In an air regulator, this plate keeps the main flow away from the diaphragm above but lets outlet pressure reach it. Heights are from the bosses it rests on.

- Chamber: 40.8 mm bore. Supports: two 3.6 mm pillars, 8.8 mm from the axis, 60° either side of the outlet; an outlet boss from 12.4 mm outwards; opposite, an inlet boss from 8.2 mm, 23 mm wide with shoulders rounded to 9.2 mm radius.
- Outlet bore: 15.25 mm, centred at −11.5, starting 10.4 mm from the axis.
- The diaphragm's band seals and clamps the plate at +7.95, outside 37.6 mm diameter.
- A 4 mm valve stem slides through the centre and needs guiding.
- The diaphragm's hub, 14 mm across, must stop at +4.2. With the air off it rests there for long periods with 645 N (840 N spring load − 2.5 mm × 78 N/mm).
- Wet, oily air, −5 to 60 °C.
- 100,000 a year.

The plate seals, guides, senses and acts as a stop, which one moulding can do. PBT with 30% glass is stiff and takes up little water, so the guide and the stop keep their sizes in wet air.

It is a shallow cup: a 2 mm floor and a rim up to +7.95, with a flat land about 1 mm wide for the diaphragm's band.

A tube reaches 7 mm down to the start of the outlet bore. Its 2.2 mm bore has 3.8 mm² of area. The 0.075 mm gap around the stem has only π × 4 × 0.075 = 0.9 mm², so the diaphragm mainly feels the pressure at the tube. The stem's guide is 6 mm long.

The stop is a ring, 10.4 mm inside and 14 mm outside, close to the pillars so that the floor bends little. It carries 645 / 69 mm² = 9.3 MPa.

Two keys below stand astride the inlet boss and keep the plate from turning. Alone, they don't ensure that the tube points to the outlet: the plate would also seat a quarter turn off, either way, where the keys pass beside the bosses and the tube clears the pillars by about 0.5 mm. So a 3 mm peg reaches 2.5 mm below the floor, 14 mm from the axis and 90° from the tube. In the right place the peg hangs free; a quarter turn off, it lands on the inlet or outlet boss and the plate can't seat.

The model, in OpenSCAD:

```openscad
// Cover plate. Clamped under the diaphragm, it shuts off the room that its tube feeds, and guides the stem.
// With the air off, its ring takes the main spring's load off the valve

$fn = 192;

HALF = 26.5;
RECESS_Z = 18.8;
CHAMBER_R = 20.4;
COVER_Z = 11.5;
INLET_BOSS = [7.9, 23, COVER_Z];
DIAPHRAGM_T = 1.1;
RIM_T = 2;
CLAMP_R = 18.8;
BAND_T = 1.35;
RELIEF_FLANGE = [14, 1.5];
STROKE = 2.5;
STEM_D = 4;
SENSE_X = 9.5;
SENSE_L = 7;
SENSE_BORE = 2.2;
PLATE_Z = RECESS_Z + RIM_T;
WEB_Z = PLATE_Z - DIAPHRAGM_T;
RELIEF_Z = WEB_Z - RELIEF_FLANGE[1];
eps = 0.01;

r = CHAMBER_R - 0.45;
rim = PLATE_Z - BAND_T - COVER_Z;
guide_r = STEM_D / 2 + 0.075;
stop_r = RELIEF_FLANGE[0] / 2;
stop_h = RELIEF_Z - STROKE - COVER_Z;

function xy(p) = [p[0], p[1]];

// The arc that rounds corner p on the way from a to b.
function arc(a, p, b, radius, steps = 12) =
    let (d = (p - a) / norm(p - a),
         e = (b - p) / norm(b - p),
         turn = atan2(cross(d, e), d * e),
         side = sign(turn) * radius,
         centre = p - d * radius * tan(abs(turn) / 2) + side * [-d[1], d[0]])
    [for (i = [0:steps])
        let (t = turn * i / steps)
        centre + side * [d[1] * cos(t) + d[0] * sin(t), d[1] * sin(t) - d[0] * cos(t)]];

// A closed outline; a third number rounds that corner.
module sketch(points) {
    n = len(points);
    polygon([for (i = [0:n - 1])
        let (p = points[i])
        each len(p) == 3
            ? arc(xy(points[(i + n - 1) % n]), xy(p), xy(points[(i + 1) % n]), p[2])
            : [p]]);
}

difference() {
    union() {
        rotate_extrude()
            sketch([[guide_r, -4], [guide_r + 1.6, -4], [guide_r + 1.8, 0], [r, 0, 0.6],
                    [r + 0.2, rim], [CLAMP_R, rim, 0.3], [r - 1.6, 2, 0.8],
                    [stop_r + 0.1, 2, 0.6], [stop_r, stop_h], [stop_r - 1.8, stop_h],
                    [stop_r - 1.9, 2, 0.6], [guide_r, 2]]);

        translate([SENSE_X, 0, -SENSE_L])
            cylinder(h = SENSE_L + eps, r1 = SENSE_BORE / 2 + 1.1, r2 = SENSE_BORE / 2 + 1.3);

        // keys astride the inlet's boss
        for (side = [-1, 1])
            translate([-INLET_BOSS[0] - 5, side * (INLET_BOSS[1] - 3.8) / 2 - 0.75, -2.5])
                cube([2, 1.5, 2.5 + eps]);

        // a peg that lands on a boss if the plate is a quarter turn off
        translate([0, 14, -2.5])
            cylinder(h = 2.5 + eps, r1 = 1.4, r2 = 1.5);
    }

    // a flat for the gate's stub
    rotate([90, 0, 0])
        linear_extrude(2 * r, center = true)
            polygon([[r - 0.2, -eps], [HALF, -eps], [HALF, rim + eps], [r, rim + eps]]);

    translate([SENSE_X, 0, -SENSE_L - eps])
        cylinder(h = 2 * SENSE_L + eps, r1 = SENSE_BORE / 2, r2 = SENSE_BORE / 2 + 0.25);
}
```
